Two of these side plates, 200 a year, carry the hand of a robot arm about its wrist-pitch axis, one on the servo's driven disc and one on a free disc opposite. Taking that axis as datum, with x toward the hand, each disc is 26 mm across, has M2.5 holes every 45° on a 22 mm circle and a fixed central boss of 10 mm, over which the plate must slide from the hand's side with the discs already in place; the next servo is held through spacers by M2.5 screws at x = 45 and 57, z = -4 and -28. When the wrist is blocked the driven plate alone passes 10.6 N·m.

Both plates can be the same flat part, so I cut them by laser from 2 mm 5052 and anodise them; no folding means no width to hold.

The boss can't pass through a closed hole when the hand is slid on, so a 10.6 mm slot opens toward the arm. It leaves room for five of the disc's eight screws. They sit on one half of the circle, so their common centre lies 5.3 mm from the axis and they don't share the load evenly. At a blocked wrist the two above and below the boss, 12.2 mm from that centre, carry the most: 10,600 × 12.2 / 464 = 279 N each, 464 mm² being the sum of the five screws' squared distances from it.

From a 29 mm high end at the disc the plate steps down to the four servo screws, with 4 mm from their centres to the edges at x = 61 and z = -32. The step has a wide curve on its lower side. There is a 7 mm square window at x = 26, near the middle of the plate's height; bending there is about 40 MPa with the wrist blocked, well below yield. All screw holes are 2.8 mm.

CAD program (build123d, mm):

```python
"""Wrist cheek, drawn flat with the wrist-pitch axis at the origin: y here is the brief's z, and the thickness runs along z."""

from math import cos, radians, sin
from build123d import *

WRIST_LENGTH = 70
CLEAR = {2: 2.2, 2.5: 2.8, 3: 3.4, 4: 4.5, 5: 5.5}
FIT = 0.15
LARGE = dict(width=33.5, length=58.5, depth=44, nose=13.75, corner=3, seams=(10, 34), horn=26, horn_t=2.6, boss=10, boss_h=3.5, shaft=12, circle=22, horn_m=2.5,
             side_x=(-5, -37), side_depth=(14, 30), socket=(-36, 39))  # XM540
SMALL = dict(width=28.5, length=46.5, depth=34, nose=11.25, corner=2.5, seams=(7, 26), horn=20.5, horn_t=2, boss=8, boss_h=2, shaft=10, circle=16, horn_m=2,
             side_x=(-4, -28), side_depth=(11, 23), socket=(-27, 30.5))  # XM430
THIN = 2
BRACKET_RIM = 4  # from a case screw to a bracket's edge
FORK_W = 29
EAR_R = 3.5
CHEEK_FRONT, CHEEK_TOP, CHEEK_CREST, CHEEK_SCALLOP, CHEEK_WINDOW = 61, (50, 1.5), 19, (26, -14.5, 22), (26, -3, 7)
CHEEK_HEEL = 38


def outline(points, plane=Plane.XY):
    """A polygon; a third number rounds that corner."""
    with BuildSketch(plane) as sketch:
        Polygon(*[p[:2] for p in points], align=None)
        for p in points:
            if len(p) > 2 and p[2]:
                fillet(sketch.vertices().sort_by_distance((p[0], p[1], 0))[0], p[2])
    return sketch.sketch


def discs(points, d, plane=Plane.XY):
    with BuildSketch(plane) as sketch:
        with Locations(*points):
            Circle(d / 2)
    return sketch.sketch


def ring_of(r, count, start=0, step=None):
    return [(r * cos(radians(start + k * (step or 360 / count))), r * sin(radians(start + k * (step or 360 / count)))) for k in range(count)]


def half_horn_holes(toward):
    """The five holes of a large horn that an open-ended cheek covers."""
    return ring_of(LARGE["circle"] / 2, 5, toward - 90, 45)


CHEEK_SCREWS = [(WRIST_LENGTH - SMALL["horn_t"] - deep, z) for deep in SMALL["side_depth"] for z in SMALL["side_x"]]


def cheek_plan():
    w, low = FORK_W / 2, SMALL["side_x"][1] - BRACKET_RIM
    with BuildSketch() as plan:
        add(outline([(-EAR_R, -w, EAR_R), CHEEK_SCALLOP, (CHEEK_HEEL, low, 4), (CHEEK_FRONT, low, 3), (CHEEK_FRONT, CHEEK_TOP[1], 3), (*CHEEK_TOP, 10), (CHEEK_CREST, w, 40), (-EAR_R, w, EAR_R)]))
        with Locations((-EAR_R, 0)):
            SlotCenterToCenter(2 * EAR_R, LARGE["boss"] + 4 * FIT, mode=Mode.SUBTRACT)
        fillet(plan.vertices().group_by(Axis.X)[0].sort_by(Axis.Y)[1:3], 1.5)
        add(discs(half_horn_holes(0) + CHEEK_SCREWS, CLEAR[2.5]), mode=Mode.SUBTRACT)
        with Locations(CHEEK_WINDOW[:2]):
            RectangleRounded(CHEEK_WINDOW[2], CHEEK_WINDOW[2], 2, mode=Mode.SUBTRACT)
    return plan.sketch


with BuildPart() as cheek:
    extrude(cheek_plan(), THIN)

result = cheek.part
```
